A pallet truck's load frame is raised by a cylinder that pushes up on a pin. Two of these parts, one each side of the cylinder, pass that push into the frame's 6 mm sheet wall.

From the pin's axis:
- The wall's face is 38 mm away, upright. It runs from 577 mm below, where a floor plate meets it, to 40 mm above, where it steps out over the pin with an inside bend radius of 10 mm.
- The pin is 25 mm in diameter. The push is 28.5 kN at most, shared by the pair.
- The cylinder's 65 mm barrel passes between the two parts, whose middles are 84 mm apart.
- An inductive switch looks at the edge of one part, 215 mm below the pin. With the forks up it needs steel 5 to 6 mm outward of the pin's axis.
- A fixed upright stands 40 mm outward.

Yearly need: 400.

The trouble here is the thin wall. Each part takes 14.25 kN at 38 mm from it, a moment of 540 N m that tries to peel the sheet. A lug 80 mm high would pull and push on the wall with about 10 kN. Spread over the full 607 mm down to the floor plate, the same moment needs only about 1.3 kN.

So the part is a long rib, laser-cut from 15 mm S355 and welded along the wall. It tapers from a 26 mm radius round the pin to an 8 mm toe, and the taper's edge passes the switch at the distance it needs. The top butts under the wall's step, with its corner cut off to clear the bend.

At 15 mm thick the pin bears at 38 MPa, and 2 mm stays free each side of the barrel. The hole is 25.25 mm; both ribs are welded on one mandrel.

CAD program (build123d, mm):

```python
"""Ram rib, lying flat: the pin's axis is z, x points outward from the wall and y up."""

from functools import cache
from math import acos, atan2, cos, degrees, hypot, radians, sin
from build123d import *

PLATE = 6  # thickness of the wall and the floor plate
BEND = 10  # the wall's inside bend radius
LUG = 15  # the rib's thickness
BOX_FLOOR, BOX_BACK, BOX_STEP = 284, 246, 895  # floor's top, back wall's inner face, its step
BIG_PIN = 25
LUG_PLAY = 0.25
RAM_HEAD = (290, 855)
RIB_TOE = 8


def polar(at, length, angle):
    return (at[0] + length * cos(radians(angle)), at[1] + length * sin(radians(angle)))


def holes(points, d):
    with Locations(*points):
        Circle(d / 2, mode=Mode.SUBTRACT)


def belt(*wheels):
    """The face inside a band laid anticlockwise round circles (u, v, radius); radius 0 is a corner."""
    ways = [degrees(atan2(b[1] - a[1], b[0] - a[0]) - acos((a[2] - b[2]) / hypot(b[0] - a[0], b[1] - a[1]))) for a, b in zip(wheels, wheels[1:] + wheels[:1])]
    edges = []
    for k, a in enumerate(wheels):
        b, came, goes = wheels[(k + 1) % len(wheels)], ways[k - 1], ways[k]
        if a[2]:
            edges.append(Edge.make_three_point_arc(*(polar(a, a[2], came + (goes - came) % 360 * f) for f in (0, 0.5, 1))))
        edges.append(Edge.make_line(polar(a, a[2], goes), polar(b, b[2], goes)))
    return Face(Wire(edges))


@cache
def make_ram_rib():
    wall, step, floor = BOX_BACK + PLATE - RAM_HEAD[0], BOX_STEP - RAM_HEAD[1], BOX_FLOOR - PLATE - RAM_HEAD[1]
    with BuildPart() as p:
        with BuildSketch():
            add(belt((0, 0, 26), (-1, step, 0), (wall + BEND, step, 0), (wall, step - BEND, 0), (wall, floor, 0), (wall + RIB_TOE, floor, 0)))
            holes([(0, 0)], BIG_PIN + LUG_PLAY)
        extrude(amount=LUG / 2, both=True)
    return p.part


result = make_ram_rib()
```
